An electric motor is bolted to a gearbox through this adapter, which a fitter must be able to reach with a ring spanner.

- Gearbox side, z = 0: flat seat with a 76.92 mm spigot, 3 mm high, and six M6 threads on a 90 mm circle at 30°, 90° and so on.
- Motor side: its face lies at z = 18. It is an IEC 80 B14 with a 120 mm face, an 80 mm spigot 3 mm high, and four M6 threads on a 100 mm circle at 45°, 135° and so on. Nothing may stand proud of that face.
- A shaft end and coupling up to 55 mm across turn in the middle.
- Behind the flange, the gearbox leaves free space from z = 0 back to z = −25 around the motor's screws, except that the 13 mm wide lobes round its M6 threads come within 7 mm of these screws' axes.
- Load: motor weight 120 N, torque 7 Nm.
- Indoors, up to 40 °C; 5,000 a year.

Two screw patterns only 5 mm apart in radius have to share one ring. The six gearbox screws go in from the motor's side, and their heads sit in 11 mm counterbores with the seat at z = 8. A 6 mm head then ends 4 mm below the motor's face.

The motor's four screws come from behind, through 6.6 mm holes. Their seats are at z = 6.5, with 16.5 mm wide clearances cut into the neck for the spanner. The ring for a 10 mm head is about 15 mm across and needs 7.5 mm beside the screw's axis, but behind z = 0 the gearbox's lobes leave only 7 mm. I have therefore asked the gearbox's designer to cut the same 16.5 mm clearances into those lobes from z = 0 to z = −10. That gives the ring about 8 mm and leaves about 2 mm of wall beside the lobes' threads; without it, the spanner doesn't go on.

I die cast it in A380, which gives these clearances and six shallow pockets without milling. The plate is 7.5 mm thick. The neck behind it has a wall of about 4 mm, thinner beside the spanner clearances, and a lobe round each gearbox screw.

The 80.03 mm recess, 4 mm deep, and the 77 mm bore are turned in one chucking with the face, so motor and gearbox share one axis.

CAD program (CadQuery, mm):

```python
"""Motor flange."""

import cadquery as cq
from math import cos, hypot, radians, sin, tan


def polar(radius, angle):
    return radius * cos(radians(angle)), radius * sin(radians(angle))


SCREW_HEAD_H, SCREW_CLEAR = 6, 6.6
STOCK, DRAFT, POCKET_DRAFT, BLEND = 0.5, 1, 3, 0.8
SLIP = 0.03
EDGE = 0.5
MARK = 0.3  # depth of the ejector pins' marks
COVER_SPIGOT = 77
LOBE_D = 13
MOTOR_FLANGE_D, MOTOR_RECESS_D, MOTOR_RECESS, MOTOR_CIRCLE, MOTOR_HOLE = 120, 80, 4, 100, 6.6
MOTOR_FLANGE_LENGTH, MOTOR_PLATE, NECK_R, SPANNER_ROOM = 18, 7.5, 43, 16.5
MOTOR_HOLES = [polar(MOTOR_CIRCLE / 2, angle) for angle in range(45, 360, 90)]
MOTOR_SCREWS = [polar(45, angle) for angle in range(30, 360, 60)]
MOTOR_POCKET_R, MOTOR_POCKET_DEPTH, MOTOR_RIB, MOTOR_MARKS = (45, 55), 2, 4.5, (52, 128, 190, 232, 308, 350)
MOTOR_COUNTERBORE, MOTOR_SCREW_SEAT = 11, MOTOR_FLANGE_LENGTH - MOTOR_RECESS - SCREW_HEAD_H  # the heads lie under the motor's flange
MOTOR_PAD_D, MOTOR_PAD_AT = 17, MOTOR_SCREW_SEAT - 1.5  # under the heads of the motor's screws
MOTOR_BACK = MOTOR_FLANGE_LENGTH - MOTOR_PLATE


def turned(points):
    """The solid of an (r, z) outline about z."""
    return cq.Workplane("XZ").polyline(points).close().revolve(360, (0, 0, 0), (0, 1, 0))


def cone(d, z0, z1, angle=DRAFT):
    """A cast boss or core pin, d across at z0, that narrows toward z1."""
    return turned([(0, z0), (d / 2, z0), (d / 2 - abs(z1 - z0) * tan(radians(angle)), z1), (0, z1)])


def placed(body, points):
    """A copy of the body at each point."""
    return cq.Workplane("XY").pushPoints(points).eachpoint(lambda loc: body.val().moved(loc))


def sector(radii, middle, span, corner, rib=0):
    """A pocket between two radii, span degrees wide, less half a rib at each end."""
    tip = polar(rib / 2 / sin(radians(span / 2)), middle)
    rays = [polar(3 * radii[1], middle + k * span / 2) for k in (-1, 0, 1)]
    wedge = [tip, *((tip[0] + x, tip[1] + y) for x, y in rays), tip]
    return (
        cq.Sketch()
        .circle(radii[1])
        .circle(radii[0], mode="s")
        .polygon(wedge, mode="i")
        .reset()
        .vertices()
        .fillet(corner)
        .reset()
    )


def lobed(radius, lobe_d, corner):
    """A neck with a lobe round each screw of the motor flange."""
    return (
        cq.Sketch()
        .circle(radius)
        .push(MOTOR_SCREWS)
        .circle(lobe_d / 2)
        .reset()
        .clean()
        .vertices()
        .filter(lambda v: abs(hypot(v.X, v.Y) - radius) < 0.01 and abs(v.Y) > 0.01)
        .fillet(corner)
        .reset()
    )


def motor_flange_casting():
    face, back = MOTOR_FLANGE_LENGTH, MOTOR_BACK

    # the neck narrows by 2 degrees toward its free end
    inset = (back + STOCK) * tan(radians(2))
    neck_end = lobed(NECK_R - inset, LOBE_D + 2 - 2 * inset, 1 + inset)
    neck_root = lobed(NECK_R, LOBE_D + 2, 1)
    neck = (
        cq.Workplane("XY", origin=(0, 0, -STOCK))
        .placeSketch(neck_end, neck_root.moved(cq.Location(cq.Vector(0, 0, back + STOCK))))
        .loft(ruled=True)
    )
    casting = cone(MOTOR_FLANGE_D + 3 * STOCK, face + STOCK, back, 2).union(neck)

    # seats for the motor's screws, with room for a ring spanner
    casting = casting.union(placed(cone(MOTOR_PAD_D, back, MOTOR_PAD_AT, POCKET_DRAFT), MOTOR_HOLES))
    casting = casting.cut(placed(cone(SPANNER_ROOM, -STOCK, MOTOR_PAD_AT), MOTOR_HOLES))

    # pockets between the ribs
    pocket = (
        cq.Workplane("XY", origin=(0, 0, face + STOCK))
        .placeSketch(sector(MOTOR_POCKET_R, 30, 60, 1.5, MOTOR_RIB))
        .extrude(-(MOTOR_POCKET_DEPTH + STOCK), taper=10)
        .faces("<Z")
        .edges()
        .fillet(BLEND)
    )
    for i in range(len(MOTOR_SCREWS)):
        casting = casting.cut(pocket.rotate((0, 0, 0), (0, 0, 1), i * 360 / len(MOTOR_SCREWS)))

    marks = (
        cq.Workplane("XY", origin=(0, 0, face - MOTOR_POCKET_DEPTH - MARK))
        .pushPoints([polar(MOTOR_CIRCLE / 2, angle) for angle in MOTOR_MARKS])
        .circle(4)
        .extrude(2 * MARK)
    )
    return casting.cut(marks)


RECESS_R = (MOTOR_RECESS_D + SLIP) / 2
MOTOR_FLANGE_BORE = [(RECESS_R + EDGE, MOTOR_FLANGE_LENGTH), (RECESS_R, MOTOR_FLANGE_LENGTH - EDGE), (RECESS_R, MOTOR_FLANGE_LENGTH - MOTOR_RECESS),
                     (COVER_SPIGOT / 2, MOTOR_FLANGE_LENGTH - MOTOR_RECESS), (COVER_SPIGOT / 2, EDGE), (COVER_SPIGOT / 2 + EDGE, 0)]
MOTOR_FLANGE_RIM = [(MOTOR_FLANGE_D / 2 - EDGE, MOTOR_FLANGE_LENGTH), (MOTOR_FLANGE_D / 2, MOTOR_FLANGE_LENGTH - EDGE),
                    (MOTOR_FLANGE_D / 2, MOTOR_BACK + EDGE), (MOTOR_FLANGE_D / 2 - EDGE, MOTOR_BACK), (MOTOR_FLANGE_D / 2 - EDGE, 0)]

result = (
    motor_flange_casting()
    .intersect(turned(MOTOR_FLANGE_BORE + MOTOR_FLANGE_RIM[::-1]))
    .copyWorkplane(cq.Workplane("XY", origin=(0, 0, MOTOR_FLANGE_LENGTH)))
    .pushPoints(MOTOR_SCREWS)
    .cboreHole(SCREW_CLEAR, MOTOR_COUNTERBORE, MOTOR_FLANGE_LENGTH - MOTOR_SCREW_SEAT)
    .pushPoints(MOTOR_HOLES)
    .hole(MOTOR_HOLE)
)
```
